Measured outward from a small robot's middle plane, this end roller turns with an 8 mm sleeve (flat 3.3 mm from the axis) that ends at 27.3 mm, on a fixed 4 mm axle whose 7 mm clip sits at 28.7 mm and goes in from outside. It carries a rubber track lying from 13.5 to 33.5 mm, 2 mm thick, with a cord of 6 mm tooth pitch 1 mm above its inner face, inner teeth 1.6 mm high that taper from 2.3 to 1.2 mm, and outer lugs of 2.65 mm that must stay just above the floor, 21 mm below the axis. The robot's case ends at 12.5 mm and a side plate starts at 36 mm; the roller passes 0.22 N m, bears two runs of 7 N on dusty floors, must keep the track from creeping outward, and is needed 140 times a year.

The floor settles the tooth count. Eighteen teeth put the cord at 18 × 6 / 2π = 17.2 mm and the lugs at 20.8 mm; nineteen would put them at 21.8 mm, below the floor.

I print it in PA12, since a toothed, dished shape needs no mould at 140 a year. Its grooves are 1.9 mm deep and wider than the track's teeth, so that dust and print error don't jam them. A rim 1 mm high, 0.3 mm beyond the track, stops it from creeping outward.

A 12 mm boss takes the sleeve in a D-shaped hole with 0.15 mm of play for adhesive; the flat carries the torque. A wall of 1.2 mm closes the boss at 28.5 mm, where the clip holds it. The web is about 2 mm thick and joins the boss at this outer end, and the open dish beyond it leaves room to push the clip in sideways. Between boss and rim the roller is hollow, which saves mass.

CAD program (build123d, mm):

```python
"""Roller. Toothed end roller, dished, with a rim that guides the track."""

import math
from build123d import *

SHAFT_D, SHAFT_FLAT = 3, 1  # D-shafts: diameter, and the flat's distance from the axis
BOND, BED = 0.04, 0.15  # play for retaining compound between machined faces, and for epoxy in a printed seat
TRACK_PITCH = 6
ROLLER_TEETH = 18
TRACK_Y = 13.5
TRACK_W = 20
TRACK_T = 2
TOOTH_H = 1.6
CORD_R = ROLLER_TEETH * TRACK_PITCH / (2 * math.pi)
ROLLER_R = CORD_R - TRACK_T / 2
ROLLER_Y, DISH_Y, FLANGE_Y = 13, 28.5, 35
SLEEVE_D, SLEEVE_FLAT = 8, 3.3
AXLE_D = 4
HERE = Location()
SIDE = Rot(90, 0, 0)  # x stays, y turns to z, and z to -y
ADD = Mode.ADD
CUT = Mode.SUBTRACT
CENTRE = [(0, 0)]


def rounds(d, places, z, mode=ADD, at=HERE):
    """Bosses or holes between the limits z."""
    with Locations(*[at * Pos(x, y, sum(z) / 2) for x, y in places]):
        Cylinder(d / 2, abs(z[1] - z[0]), mode=mode)


def raised(sketch, z, mode=ADD, at=HERE):
    """A sketch extruded between the limits z."""
    place = at * Pos(0, 0, min(z))
    extrude(sketch.moved(place), amount=abs(z[1] - z[0]), dir=Plane(place).z_dir, mode=mode)


def outline(points, radius=0, grow=0):
    with BuildSketch() as sketch:
        Polygon(*points, align=None)
        if grow:
            offset(amount=grow, kind=Kind.INTERSECTION)
        if radius:
            fillet(sketch.vertices(), radius)
    return sketch.sketch


def prism(points, z, mode=ADD, at=HERE, radius=0):
    raised(outline(points, radius), z, mode, at)


def both_sides(half):
    """An outline from its half above the x axis."""
    return [(x, -y) for x, y in half] + [(x, y) for x, y in reversed(half) if y]


def section(points):
    """A face through points (x, y); a point (x, y, radius) is reached by an arc."""
    with BuildSketch() as sketch:
        with BuildLine():
            for a, b in zip(points, points[1:] + points[:1]):
                RadiusArc(a[:2], b[:2], b[2]) if len(b) > 2 else Line(a[:2], b[:2])
        make_face()
    return sketch.sketch


def turned(points, mode=ADD, at=HERE):
    """A section of (r, z) points revolved about z."""
    revolve(section(points).moved(at * SIDE), Axis(at.position, Plane(at).z_dir), mode=mode)


def d_hole(z, turn=0, d=SHAFT_D, flat=SHAFT_FLAT, play=BOND, at=HERE):
    """A hole for a shaft whose flat faces the direction 'turn'."""
    with BuildSketch() as sketch:
        Circle((d + play) / 2)
        with Locations((flat + play / 2 + d / 2, 0)):
            Rectangle(d, d, mode=CUT)
    raised(sketch.sketch, z, CUT, at * Rot(0, 0, turn))


def lead_in(d, z, way, places=CENTRE, at=HERE, size=0.3):
    """Chamfers the mouths of holes that go in at z, in the direction 'way'."""
    for x, y in places:
        turned([(0, z), (d / 2 + size, z), (d / 2 - 0.1, z + way * (size + 0.1)), (0, z + way * (size + 0.1))], CUT, at * Pos(x, y, 0))


SLEEVE_TIP = DISH_Y - 1.2


def track_grooves(z, turn=0):
    for k in range(ROLLER_TEETH):
        prism(both_sides([(ROLLER_R - TOOTH_H - 0.3, 1.05), (ROLLER_R + 0.2, 1.6)]), z, CUT, Rot(0, 0, turn + 360 * k / ROLLER_TEETH))


rim = TRACK_Y + TRACK_W + 0.3
with BuildPart() as part:
    turned([(0, ROLLER_Y), (6, ROLLER_Y), (6, DISH_Y - 2), (11.5, DISH_Y - 2), (13.2, DISH_Y), (13.2, ROLLER_Y), (ROLLER_R, ROLLER_Y), (ROLLER_R, rim), (ROLLER_R + 1, rim),
            (ROLLER_R + 1, FLANGE_Y - 0.4), (ROLLER_R + 0.6, FLANGE_Y), (12.2, FLANGE_Y), (11.4, DISH_Y + 2), (10, DISH_Y), (0, DISH_Y)])
    track_grooves((ROLLER_Y, rim))
    d_hole((ROLLER_Y, SLEEVE_TIP), d=SLEEVE_D, flat=SLEEVE_FLAT, play=BED)
    rounds(AXLE_D + 0.5, CENTRE, (SLEEVE_TIP, DISH_Y), CUT)
    lead_in(SLEEVE_D, ROLLER_Y, 1)

result = part.part
```
